Hold one inductive switch over a gripper's jaw so that a replacement lands at the same height without setting. Datum: the housing's shoulder, z = 0; the wall behind it, x = 0; the switch's axis, y = 0.

The switch is a 4 mm round stem, 34.5 long, with a 6.5 mm plug on top. It stands upright at x = 10, with its sensing face at z = −10.5. An 8 mm hole goes down through the shoulder there, 11 deep, into the jaw's channel. The steel target passes 0.9 under the sensing face. An M3 thread waits in the shoulder at x = 4.5, y = −5.5. The shoulder is 42 long.

Loads are only the pull of a cable and the robot's movements. The place is dry, with some grease. 1,200 are needed a year.

The switch must be stopped from below, yet see its target. A plastic lip does both, because an inductive switch looks through it. So the bracket is black acetal, milled from bar; 1,200 a year is few to repay a mould for a block this simple.

The block is 17 x 20 and 17 high, which leaves the plug free above it. A sleeve of 7.9 diameter goes 11 down through the shoulder and ends in a lip 0.5 thick with a 3 mm hole. The switch is pushed in until it stands on this lip.

The 4.05 bore is slit 1 mm wide to one side, down through the sleeve. An M3 screw across the slit closes it round the stem. A second M3 screw, in a counterbore on the other side of the bore, holds the block down.

The model, in OpenSCAD:

```openscad
// Switch bracket. Its back, x = 0, lies against the cylinder block, and its foot is z = 0.

$fn = 96;

M3 = 3;
MOUTH = 0.3; // chamfer at the mouth of a hole, and the break on an outer edge
SHOULDER_Z = 57;
BLOCK_LENGTH = 186;
CHANNEL_Z = 46;
M3_CLEAR = 3.4;
BRACKET_LENGTH = 17;
BRACKET_WIDTH = 20;
BRACKET_HEIGHT = 17;
BRACKET_R = 1.5;
BRACKET_SCREW = [4.5, -5.5];
BRACKET_BORE_D = 6;
BRACKET_BORE_DEPTH = 3.3;
SWITCH_X = 103;
SWITCH_SEAT_D = 4.05;
SWITCH_SLEEVE_D = 7.9;
LIP_D = 3;
LIP_THICK = 0.5;
SWITCH_SLEEVE = SHOULDER_Z - CHANNEL_Z;
SLIT = 1;
CLAMP_Y = 5.5;
CLAMP_Z = 10;
BRACKET_SWITCH_X = SWITCH_X - BLOCK_LENGTH / 2;
through = BRACKET_HEIGHT + SWITCH_SLEEVE;
eps = 0.01;

// The solid that an outline of [diameter, z] sweeps about z.
module turned(outline) {
    rotate_extrude()
        polygon([for (p = outline) [p[0] / 2, p[1]]]);
}

// A hole down from z = 0 in steps of [diameter, depth], with a chamfered mouth.
module hole(steps, mouth = MOUTH) {
    last = len(steps) - 1;
    mouth_d = steps[0][0] + 2 * mouth;
    turned([
        [0, eps],
        [mouth_d, eps],
        if (mouth > 0) [mouth_d, 0],
        for (i = [0 : last], end = [0, 1])
            [steps[i][0], end == 1 ? -steps[i][1] : i == 0 ? -mouth : -steps[i - 1][1]],
        [0, -steps[last][1]]
    ]);
}

module body() {
    linear_extrude(BRACKET_HEIGHT)
        translate([0, -BRACKET_WIDTH / 2])
            offset(r = BRACKET_R) offset(delta = -BRACKET_R)
                square([BRACKET_LENGTH, BRACKET_WIDTH]);
    translate([BRACKET_SWITCH_X, 0, 0])
        turned([
            [0, -SWITCH_SLEEVE],
            [SWITCH_SLEEVE_D - 2 * MOUTH, -SWITCH_SLEEVE],
            [SWITCH_SLEEVE_D, -SWITCH_SLEEVE + MOUTH],
            [SWITCH_SLEEVE_D, 1],
            [0, 1]
        ]);
}

difference() {
    body();

    translate([BRACKET_SWITCH_X, 0, BRACKET_HEIGHT]) {
        hole([[SWITCH_SEAT_D, through - LIP_THICK], [LIP_D, through + eps]]);
        translate([-SLIT / 2, 0, -through - eps])
            cube([SLIT, BRACKET_WIDTH, through + 2 * eps]);
    }

    translate([BRACKET_SCREW[0], BRACKET_SCREW[1], BRACKET_HEIGHT])
        hole([[BRACKET_BORE_D, BRACKET_BORE_DEPTH], [M3_CLEAR, BRACKET_HEIGHT + eps]], mouth = 0);

    translate([BRACKET_LENGTH, CLAMP_Y, CLAMP_Z])
        rotate([0, 90, 0])
            hole([
                [BRACKET_BORE_D, BRACKET_BORE_DEPTH],
                [M3_CLEAR, BRACKET_LENGTH - BRACKET_SWITCH_X],
                [M3, BRACKET_LENGTH + eps]
            ], mouth = 0);
}
```
